Above our pool cleaner stands a part with two jobs: it feels the water go by, and it is the handle.

Datum is its swing axis, which lies across the machine; it leans 35° each way. Two pivots carry it, one at each side. Their arms, 86 to 99.5 mm out from the middle and 14 long in the direction of travel, lean in slots of the shell from 85 to 102.5 out; the part's feet stand on the arms and dip into the slots. Each arm has a socket from 88 to 97 mm out from the middle and 9.1 long in the direction of travel, open at the top, 44.4 above the axis. A 2.9 mm thread-forming screw enters along the travel, 92.5 out and 33 up, and reaches 6.7 mm into whatever fills the socket.

At 0.25 m/s the water must turn it with clearly more than 52 N mm. Lifting the full machine puts 115 N on it, by hand or pole hook, so leave at least 80 mm free above the cover, which is 62 above the axis. The owner fits it; it is packed flat in 400 × 400 × 30 mm. Sun and chlorinated water. 30,000 a year.

Drag grows with area and with height, so the area goes to the top. The fin is an arch, 215 mm above its axis and 199 wide, whose web is deepest at the crown. It has about 0.012 m². At 0.25 m/s, 31 Pa × 0.012 m² × 1.2 × 160 mm gives 71 N mm, over a third above the need. Under the crown 105 mm stay free for a hand or hook.

It is moulded in PC, which takes knocks. Plain PC turns brittle in the sun, so the grade must be UV-stabilised. A web of 2.4 mm carries the drag; a rim 14 mm deep outside, a bead 6.8 deep inside and ribs at 45° stiffen it. The mould parts in the middle plane, so no slide is needed.

Each leg ends in a tongue of 8.3 × 8.4 mm for the socket, cored above and below the screw hole. Lifting puts 58 N on each screw. Over 6.7 × 2.9 mm that presses the PC with 3 MPa. At about 14 mm thick it packs flat.

CAD program (CadQuery, mm):

```python
"""Fin. X across the robot, Y up from the pool's floor, Z along the travel. The swing axis lies at Y = 120.
In the constants' names _Y means across the robot, and _Z means up."""

import math
import cadquery as cq

DRAFT = 1.0
WALL = 2.5
PILOT = 2.3
FIN_OUTER = [(99, 166), (99.3, 200), (98, 250), (92.5, 290), (78, 312), (49, 327.5), (0, 335.5)]
FIN_INNER = [(86.3, 166), (85.3, 200), (82.5, 228), (75.5, 255), (60, 273), (35, 283), (0, 287)]
FIN_RIM, FIN_BEAD, FIN_RIB, FIN_WEB = 7, 3.4, 2.9, 1.2  # half depths
FIN_RIB_FIRST, FIN_RIB_PITCH, FIN_RIBS = 112, 33.5, 9  # where the 45 degree ribs cross the centre line
FIN_FOOT_Z = 164.5
FIN_SCREW = (92.5, 153)
ARM_Y = (86, 99.5)
SOCKET_Y, SOCKET_HALF = (88, 97), 4.55  # for the fin's tongue


def slope(degrees):
    return math.tan(math.radians(degrees))


def block(x0, x1, y0, y1, z0, z1, draft=DRAFT):
    width, height, lean = abs(x1 - x0), abs(y1 - y0), abs(z1 - z0) * slope(draft)
    return (
        cq.Workplane("XY", origin=((x0 + x1) / 2, (y0 + y1) / 2, z0))
        .rect(width, height)
        .workplane(offset=z1 - z0)
        .rect(width - 2 * lean, height - 2 * lean)
        .loft(ruled=True)
    )


def fin_line(points, by, z=0):
    """One of the fin's two arches, moved inward by so much."""
    full = [*points, *((-x, y) for x, y in points[-2::-1])]
    line = cq.Edge.makeSpline([cq.Vector(x, y, 0) for x, y in full])
    spots = []
    for k in range(41):
        p, t = line.positionAt(k / 40), line.tangentAt(k / 40)
        y = points[0][1] if k in (0, 40) else p.y + t.x * by
        spots.append(cq.Vector(p.x - t.y * by, y, z))
    return cq.Edge.makeSpline(spots, parameters=list(range(41)))


def between(first, second):
    return cq.Wire.assembleEdges([
        first,
        cq.Edge.makeLine(first.endPoint(), second.endPoint()),
        second,
        cq.Edge.makeLine(second.startPoint(), first.startPoint()),
    ])


def web(half):
    outline = between(fin_line(FIN_OUTER, 1.2, -half), fin_line(FIN_INNER, -1, -half))
    return cq.Workplane(obj=cq.Solid.extrudeLinear(outline, [], cq.Vector(0, 0, 2 * half)))


tongue, (screw_x, screw_y) = SOCKET_HALF - 0.35, FIN_SCREW

fin = web(FIN_WEB)
for points, near, far, half in ((FIN_OUTER, 0, 2.7, FIN_RIM), (FIN_INNER, -2.1, 0, FIN_BEAD)):
    lean = half * slope(1.5)
    sections = [
        between(fin_line(points, near + less, z), fin_line(points, far - less, z))
        for z, less in ((-half, lean), (0, 0), (half, lean))
    ]
    fin = fin.union(cq.Solid.makeLoft(sections, True))

field = web(FIN_RIM).cut(block(-110, 110, 150, FIN_FOOT_Z + 12, -10, 10, 0))
rib = cq.Workplane("XY").box(320, 1.8, 2 * FIN_RIB).rotate((0, 0, 0), (0, 0, 1), -45)
for k in range(FIN_RIBS):
    fin = fin.union(rib.translate((0, FIN_RIB_FIRST + k * FIN_RIB_PITCH, 0)).intersect(field))

for side in (1, -1):
    inner = side * (ARM_Y[0] - 0.2)
    for way in (1, -1):
        fin = (
            fin
            .union(block(inner, side * ARM_Y[1], FIN_FOOT_Z, FIN_FOOT_Z + WALL, 0, way * (FIN_RIM + 0.1)))
            .union(block(inner, inner + side * 2.8, FIN_FOOT_Z + 1, FIN_FOOT_Z + 9, 0, way * (FIN_RIM - 0.1)))
            .union(block(side * (SOCKET_Y[0] + 0.35), side * (SOCKET_Y[1] - 0.35), screw_y - 8, FIN_FOOT_Z + 1, 0, way * tongue))  # tongue
        )
    for low, high, half in ((screw_y - 6.2, screw_y - 3.2, 2), (screw_y + 3.2, FIN_FOOT_Z - 3.5, 1.1)):  # cored, but solid at its root
        for way in (1, -1):
            fin = fin.cut(block(side * screw_x - half, side * screw_x + half, low, high, way * FIN_WEB, way * 5, -DRAFT))
    fin = fin.cut(
        cq.Workplane("XY", origin=(side * screw_x, screw_y, -FIN_RIM))
        .circle((PILOT + 0.1) / 2)
        .extrude(2 * FIN_RIM)
    )

result = fin
```
